- Back plate of a wheel drive: carries wheel, chain case and gearmotor. Datum: axle centre on its outer face, y up.
- Axle housing, outside: 85 mm pilot; six M8 screws on a 114 mm circle, first at 0°, through a 12 mm flange.
- Frame mount, outside: M12 screws at x ±24, y 425 and 595.
- Welded inside: 3 mm case wall, inner radius 145 about the axle and 105 about y 368, joined by tangents; 5 mm ribs along its outer sides, up to y 603; 36 mm jack lug at y 250 to 260.
- Posts with 10 mm spigots: (±87.4, -104.2), (±122, 130), (±107, 260), (±55.1, 446.6), (±76, 312), (±76, 384).
- Wheel: 5 kN, 100 mm outboard; 1 kN sideways at the soil, y -300.
- Mud outside, oil inside. 40 a year.

Everything in the drive is located from this plate, so I cut outline and holes in one laser setting from 8 mm S355. Only the six M8 holes are drilled and tapped afterwards. The thickness gives them one diameter of thread.

The outline follows the case wall with a 10 mm land outside it for the weld. Above the case the sides keep the same taper up to y 615. The ribs therefore stand on the plate too, and the upper M12 holes keep 13.5 mm of steel above them.

Flat plate alone would not do. At the lower M12 holes 199 mm of width is left, a section modulus of 2,123 mm³. The wheel's offset and side push bring 500 + 725 N m there, or 577 MPa, above the 355 MPa yield. So the welded wall and ribs must share the bending.

Spigot holes are 10.4 mm, and the pilot hole 85.3 mm.

The part in CadQuery (millimetres):

```python
"""Drive plate. The origin is the axle's centre on the inner face; Z points outward, so the outer face lies on Z = 8."""

import math
import cadquery as cq

SIDES = (1, -1)


def sin(degrees):
    return math.sin(math.radians(degrees))


def cos(degrees):
    return math.cos(math.radians(degrees))


def tan(degrees):
    return math.tan(math.radians(degrees))


def corners(x, y):
    return [(a * x, b * y) for a in SIDES for b in SIDES]


def circle_of(diameter, angles, centre=(0, 0)):
    return [(centre[0] + diameter / 2 * cos(a), centre[1] + diameter / 2 * sin(a)) for a in angles]


STRIP = 3
PLATE = 8
CLEAR = {3: 3.4, 4: 4.5, 5: 5.5, 6: 6.6, 8: 9, 10: 11, 12: 13, 20: 20.5}
WELD_GAP, PILOT_PLAY = 0.4, 0.3  # on the diameter of a cut hole that a tube or pin is welded into, or that takes a pilot
CENTRES = 348
TENSION_TRAVEL = 20
CASE_CENTRES = CENTRES + TENSION_TRAVEL
CASE_LOW_R = 145
CASE_TOP_R = 105
CASE_LAND = 10
CASE_TAPER = math.degrees(math.asin((CASE_LOW_R - CASE_TOP_R) / CASE_CENTRES))
MOUNT_TO = 640
MOUNT_BOLTS = [(s * 24, y) for y in (425, 595) for s in SIDES]
LID_POSTS = circle_of(272, (-50, -130)) + [(s * x, y) for x, y in ((122, 130), (107, 260)) for s in SIDES] + circle_of(192, (55, 125), (0, CASE_CENTRES))
POST_SPIGOT = 10
MOTOR_POSTS = corners(76, 36)
HOUSING_PILOT = 85
HOUSING_SCREWS = circle_of(114, range(0, 360, 60))


def around(centre, offsets):
    return [(centre[0] + x, centre[1] + y) for x, y in offsets]


def make_drive_plate():
    low, top = CASE_LOW_R + STRIP + CASE_LAND, MOUNT_TO - 25
    right, bottom, left = circle_of(2 * low, (CASE_TAPER, -90, 180 - CASE_TAPER))
    narrow = right[0] - (top - right[1]) * tan(CASE_TAPER)
    return (
        cq.Workplane("XY")
        .moveTo(*left)
        .threePointArc(bottom, right)
        .lineTo(narrow, top)
        .lineTo(-narrow, top)
        .close()
        .extrude(PLATE)
        .edges("|Z and >Y")
        .fillet(8)
        .faces(">Z")
        .workplane(origin=(0, 0, 0))
        .hole(HOUSING_PILOT + PILOT_PLAY)
        .pushPoints(HOUSING_SCREWS)
        .hole(8)
        .pushPoints(MOUNT_BOLTS)
        .hole(CLEAR[12])
        .pushPoints(LID_POSTS + around((0, CENTRES), MOTOR_POSTS))
        .hole(POST_SPIGOT + WELD_GAP)
    )


result = make_drive_plate()
```
